- **Job:** carry the rear edge of a 3 mm steel ceiling plate under a fan filter's gasket, and close the slot behind that edge. Unfiltered air stands above the plate, wafers below.
- **Datum:** inner face and top of the rear frame rail, a 50 x 50 x 3 steel tube. The plate's underside is level with the rail's top.
- **Plate:** its edge ends 0.5 mm from the rail's face. Its air opening begins 25.5 mm from that face and must stay free.
- **Gasket:** it presses on the plate from 9.5 to 21.5 mm off the rail's face.
- **Length:** two cross rails stand 504 mm apart, and the slot runs all the way between them.
- **Load:** half of a 12.9 kg filter unit, about 63 N, for good.
- **Frame:** S235, welded, then powder coated as a whole.
- **Number:** 40 a year.

The brief asks for a level seat that also seals a 0.5 mm slot along the whole rail.

- **Stock:** S235 flat bar, sawn to length. It is seam-welded to the rail and coated with the frame. A row of short welds would leave gaps for unfiltered air.
- **Width 25:** the bar ends 0.5 short of the plate's air opening, so it takes nothing from the flow. The gasket's whole 12 mm band lies over it, with 3.5 to spare on the inner side.
- **Length 504:** it fills the space between the cross rails. Their tubes' corners are rounded to 4 mm, though, so a weld along the rear rail alone would leave a groove of about 3 mm² open under the plate beside each end of the bar, and let unfiltered air through. The weld therefore runs on round both ends and fills these grooves. It is ground flush with the rails' tops before the frame is coated, so that the plate still lies level.
- **Thickness 8:** strength doesn't decide it. The gasket's middle is 15.5 from the rail, so 63 N gives 63 x 15.5 / (504 x 8² / 6) = 0.2 MPa.
- **No holes:** the plate only rests here, and a hole would be a leak.

CAD program (build123d, mm):

```python
"""Short ledge. Its origin is the bar's middle and z runs along the rail, whose inner face lies on x = 12.5 and whose top on y = 4."""

from build123d import *

X_LEFT = -553
X_RIGHT = 1091
SKIN = 1.5
LINTEL_RIGHT = 537
TUBE = 50
POST_X = (X_LEFT + SKIN + TUBE / 2, LINTEL_RIGHT - SKIN - TUBE / 2, X_RIGHT - SKIN - TUBE / 2)
SHORT_RAIL = POST_X[2] - POST_X[1] - TUBE
CEILING_LEDGE = (25, 8)
ADD = Mode.ADD


def slab(w, h, z0, z1, r=0, at=(0, 0), mode=ADD, plane=Plane.XY):
    """A rectangular pad or pocket at one place or a list of places."""
    with BuildSketch(plane.offset(z0)) as sketch:
        with Locations(*(at if isinstance(at, list) else [at])):
            RectangleRounded(w, h, r) if r else Rectangle(w, h)
    extrude(sketch.sketch, amount=z1 - z0, mode=mode)


# Plain flat bar under the plate's rear edge; the weld runs on round its ends and fills the grooves at the cross rails' rounded corners
with BuildPart() as part:
    slab(*CEILING_LEDGE, -SHORT_RAIL / 2, SHORT_RAIL / 2)

result = part.part
```
